Two fixed stub axles carry the wheels of a drive unit. We need the member that holds them in line across its welded frame.

Measure from the middle, along the axle. The frame's side plates run from 169 to 194 mm on each side, with 90 mm holes. Each stub axle has a 70 mm plug that reaches from 194 in to 109 mm, and a shoulder that stops at 194. The plug is a press fit, H7/t6, about 0.06 mm tight. Round the plug runs a groove 14 mm wide, centred at 135 mm, with a 58 mm floor, for whatever keeps the axle in. Two guide blocks leave a gap of 100 mm for the member to pass.

Each wheel pushes up with 31 kN at 300 mm. Rarely, one wheel carries 62 kN alone. The axles must stay in line after welding. One per unit, 200 a year.

Bending decides the section. About the middle of a side plate, a wheel gives 30.8 kN × 118 mm = 3.6 kN·m. A tube of 95 mm outside fits the 100 mm gap. With its 70 mm bore it sees 61 MPa, and 122 MPa when one wheel carries all.

Seamless S355 tube welds well to the plates. Each end is turned to an 89.4 mm spigot, loose enough to enter the 90 mm hole, and the 95 mm shoulder sets the plates' spacing. The spigots end flush with the plates' outer faces.

Welding pulls the tube out of true, so the 70 mm seats are bored to H7 from both ends afterwards. They are 87 mm deep, 2 mm more than the plugs. Between them the bore stays at 65 mm.

A tapped M12 hole on each side lets a screw stand in the axle's groove. The holes are underneath, in tension. In bending, even at three times 61 MPa, the edge stays near half the yield in normal running. When one wheel carries all, it may just yield locally. The press fit weighs more: 0.06 mm puts about 140 MPa of hoop tension round the bore, and three times that is 420 MPa, past the yield of 355 MPa. So the edge may yield a little as the axle is pressed in. That stays local, and the steel is ductile.

The model, in CadQuery:

```python
"""Axle tube. Keeps both stub axles in line. The axle runs along z, with the tube's middle at z = 0; -y is underneath."""

import cadquery as cq

LEAD_IN = 1
FRAME_X = 169  # inner face of a side plate
SIDE_T = 25
TUBE_D, TUBE_BORE, TUBE_SPIGOT = 95, 65, 90
TUBE_PLAY = 0.6
AXLE_PLUG_D = 70
AXLE_PLUG_L = 85
AXLE_SCREW_X = 135
AXLE_SPOT_D = 20
AXLE_SPOT_Z = 46


def axle_tube_profile():
    end, seat = FRAME_X + SIDE_T, FRAME_X + SIDE_T - AXLE_PLUG_L - 2
    spigot = (TUBE_SPIGOT - TUBE_PLAY) / 2
    half = [
        (TUBE_D / 2, FRAME_X),
        (spigot, FRAME_X),
        (spigot, end - LEAD_IN),
        (spigot - LEAD_IN, end),
        (AXLE_PLUG_D / 2 + LEAD_IN, end),
        (AXLE_PLUG_D / 2, end - LEAD_IN),
        (AXLE_PLUG_D / 2, seat),
        (TUBE_BORE / 2, seat),
    ]
    return half + [(r, -z) for r, z in reversed(half)]


tube = (
    cq.Workplane("XZ")
    .polyline(axle_tube_profile())
    .close()
    .revolve(360, (0, 0, 0), (0, 1, 0))
    .copyWorkplane(cq.Workplane("XZ", origin=(0, -TUBE_D / 2, 0)))
    .pushPoints([(0, -AXLE_SCREW_X), (0, AXLE_SCREW_X)])
    .cboreHole(12, AXLE_SPOT_D, TUBE_D / 2 - AXLE_SPOT_Z, TUBE_D / 2)
)

result = tube
```
